This piece backs an instrument's keypad and carries its switch board and display. 1,500 are needed a year.

Datum: middle of its front face, x right, y up, mm.

- It lies in a case recess of 291.6 x 108.2, on a ledge round an opening of 275 x 91. A thin film covers the front, so nothing may stand proud.
- Switch board: front 4 behind the face, M3 fixings at (-100, -30), (-69, -27), (-20, -27), (42, -22), (85, -30), (120, 2).
- Switch bodies, 6 x 6 and 3.5 high: x = -102.5, -65.5, -49, -28.5, -12, 8, 28 at y = 0.5 and -11.5; also (-86, 1), (-86, -12), (-49, -27), (8, -27), (60, -12), (81.5, -12), (109, -12), (109, -34).
- Lamps: x = 67, y = 13.5 to 23.1.
- Display: M3 fixings at x = -116 and 59, y = 5.75 and 32.25; bezel 2 behind the face. Its clear sheet, 158 x 22 x 2, sits flush at (-28.5, 19).

The plate has to be flat, thin and full of holes, so it is laser-cut from 1.52 mm 5052 sheet, with no tool to pay for. It is too limp to tumble; its edges are broken on the mill, and it is anodised black.

The outline is 291 x 107 mm, which rests on the ledge all round. Switch bodies reach to 0.5 mm below the face, inside the sheet's thickness, so each gets an 8 x 8 mm opening with 1 mm to spare on every side. One slot of 5 x 13 mm serves all four lamps. The clear sheet's opening is 158.4 x 22.4 mm and leaves a web of 2.8 mm to the nearest switch.

Ten holes of 4.2 mm take clinched standoffs, which leave the front flush for the film. The switch board hangs on the plate itself, so when the plate flexes under a finger the switches move with it and lose no travel.

The part in build123d (millimetres):

```python
"""Keypad plate."""

from build123d import *

KEYPAD = (291, 107)
LCD_AT = (-28.5, 19)
LCD_VIEW = (154, 18)
KEYS = [*[(x, -5.5, 13, 23) for x in (-102.5, -65.5, -49, -28.5, -12, 8, 28)],
        (-86, 1, 13, 10), (-86, -12, 13, 10), (-49, -27, 13, 12), (8, -27, 13, 12),
        (60, -12, 13, 13), (81.5, -12, 24, 13), (109, -12, 24, 13), (109, -34, 24, 13)]
SWITCHES = [(x, y + dy) for x, y, w, h in KEYS for dy in ((6, -6) if h > 20 else (0,))]
LAMPS = [(67, 13.5 + 3.2 * i) for i in range(4)]
KEY_POSTS = [(-100, -30), (-69, -27), (-20, -27), (42, -22), (85, -30), (120, 2)]
LCD_POSTS = [(LCD_AT[0] + x, LCD_AT[1] + y) for x in (-87.5, 87.5) for y in (-13.25, 13.25)]
SHEET = 1.52
CLINCH_HOLE = 4.2
SUB = Mode.SUBTRACT


def rounds(places, d, mode=SUB):
    with Locations(*places):
        Circle(d / 2, mode=mode)


with BuildPart() as plate:
    with BuildSketch():
        RectangleRounded(*KEYPAD, 2)
        with Locations(LCD_AT):
            RectangleRounded(LCD_VIEW[0] + 4.4, LCD_VIEW[1] + 4.4, 1.2, mode=SUB)
        with Locations(*SWITCHES):
            RectangleRounded(8, 8, 1, mode=SUB)
        with Locations((LAMPS[0][0], (LAMPS[0][1] + LAMPS[-1][1]) / 2)):
            RectangleRounded(5, 13, 1, mode=SUB)
        rounds(KEY_POSTS + LCD_POSTS, CLINCH_HOLE)
    extrude(amount=-SHEET)

result = plate.part
```
